This part hangs a tilting camera of 0.15 kg from four rubber dampers in a drone's nose. Origin: middle of the tilt axis; x along the axis, z up; mm.

- Dampers: at x ±30, y ±14. They carry the part's underside at z 51.5. Each has a 6 mm neck with a groove for sheet about 1.6 thick.
- Frame plate: 72 wide, from z 40 to 41.5. It passes between camera and dampers and must stay inside this part, so that a torn damper cannot drop the camera.
- Nose cap: its two M3 screws stand in the frame plate at x ±15, y -2, and are driven from above, through this part.
- Tilt motor: its face is at x 52, with two M2 threads at y ±5.5.
- Bearing stub: its 10 mm foot is at x -52, with one M3 thread on the axis.
- Camera: 86 wide, turning 120°.
- Shell: inner faces at x ±57, but ±56.4 at the lamp pockets, from z 19 to 36. Screw heads must clear them.
- Motor torque is up to 0.03 N m, and the rotors shake at 52 Hz in hover.
- Yearly need: 120.

Two faces 104 mm apart, joined above a plate that must stay captive, call for a bridge with two arms hanging down. One 1.5 mm sheet does it: cut by laser, then both arms bent on the brake. I choose 5052-H32 because it takes a 1.5 mm inside radius, where 6061-T6 tends to crack.

The arms are 20 mm wide and end in a half circle round the tilt axis. One has two 2.4 mm holes for the motor, the other a single 3.4 mm hole for the stub. Their outer faces are at 53.5 mm, which leaves 3.5 mm to the shell for screw heads. Higher up, the arms pass the lamp pockets with 2.9 mm.

The web widens to 40 mm at the dampers, so each 6 mm hole keeps 3 mm of metal to the edge and is closed all round. Between the dampers is a 44 x 26 mm window, through which a driver reaches the nose cap's screws. The frame plate runs through the loop of web and arms, and catches the yoke if the dampers fail.

CAD program (CadQuery, mm):

```python
"""Camera yoke."""

import math

import cadquery as cq

SIDES = (1, -1)
PLATE_T = 1.5
LOWER_TOP = 105
FRAME_GAP = 28
UPPER_Z = LOWER_TOP + FRAME_GAP
UPPER_TOP = UPPER_Z + PLATE_T
M3_CLEAR = 3.4
DAMPER_H = 10
DAMPER_NECK = 6
TILT_AT = (0, -241, 93)
YOKE_X = 52
YOKE_T = 1.5
YOKE_W = 20
YOKE_R = 1.5
TILT_SCREWS = 11
YOKE_TOP = UPPER_TOP + DAMPER_H + YOKE_T - TILT_AT[2]  # the yoke stands on its dampers, and the upper plate runs through it as a keeper
YOKE_DAMPERS, YOKE_EDGE, YOKE_WINDOW = (60, 28), 6, (44, 26)  # centred over the camera's centre of mass when it looks down


def grid(size, at=(0, 0)):
    """The four corners of a rectangle of holes."""
    return [(at[0] + a * size[0] / 2, at[1] + b * size[1] / 2) for b in SIDES for a in SIDES]


def both_sides(half):
    """A closed outline from its +x half."""
    return [*half, *((-x, y) for x, y in reversed(half) if x)]


def yoke_web(z):
    flat, (x, y) = YOKE_X - YOKE_R, (size / 2 + YOKE_EDGE for size in YOKE_DAMPERS)
    plane = cq.Workplane("XY", origin=(0, 0, z))
    web = (
        plane.polyline(both_sides([(x, -y), (x + 6, -YOKE_W / 2), (flat, -YOKE_W / 2), (flat, YOKE_W / 2), (x + 6, YOKE_W / 2), (x, y)]))
        .close()
        .extrude(YOKE_T)
        .edges("|Z")
        .filter(lambda e: abs(e.Center().x) < flat - 1)
        .fillet(4)
    )
    necks = plane.pushPoints(grid(YOKE_DAMPERS)).circle(DAMPER_NECK / 2).extrude(YOKE_T)
    window = plane.rect(*YOKE_WINDOW).extrude(YOKE_T).edges("|Z").fillet(5)
    return web.cut(necks).cut(window)


YOKE_HOLES = {1: [(side * TILT_SCREWS / 2, 2.4) for side in SIDES], -1: [(0, M3_CLEAR)]}

under = YOKE_TOP - YOKE_T
yoke = yoke_web(under)
for side in SIDES:
    x, z = side * (YOKE_X - YOKE_R), under - YOKE_R
    inner, outer = YOKE_R, YOKE_R + YOKE_T
    c = math.sqrt(0.5)
    bend = (
        cq.Workplane("XZ")
        .moveTo(x, z + inner)
        .lineTo(x, z + outer)
        .threePointArc((x + side * outer * c, z + outer * c), (x + side * outer, z))
        .lineTo(x + side * inner, z)
        .threePointArc((x + side * inner * c, z + inner * c), (x, z + inner))
        .close()
        .extrude(YOKE_W / 2, both=True)
    )
    arm = (
        cq.Workplane("YZ", origin=(side * YOKE_X, 0, 0))
        .moveTo(-YOKE_W / 2, 0)
        .threePointArc((0, -YOKE_W / 2), (YOKE_W / 2, 0))
        .lineTo(YOKE_W / 2, z)
        .lineTo(-YOKE_W / 2, z)
        .close()
    )
    for y, d in YOKE_HOLES[side]:
        arm = arm.moveTo(y, 0).circle(d / 2)
    yoke = yoke.union(bend).union(arm.extrude(side * YOKE_T))

result = yoke
```
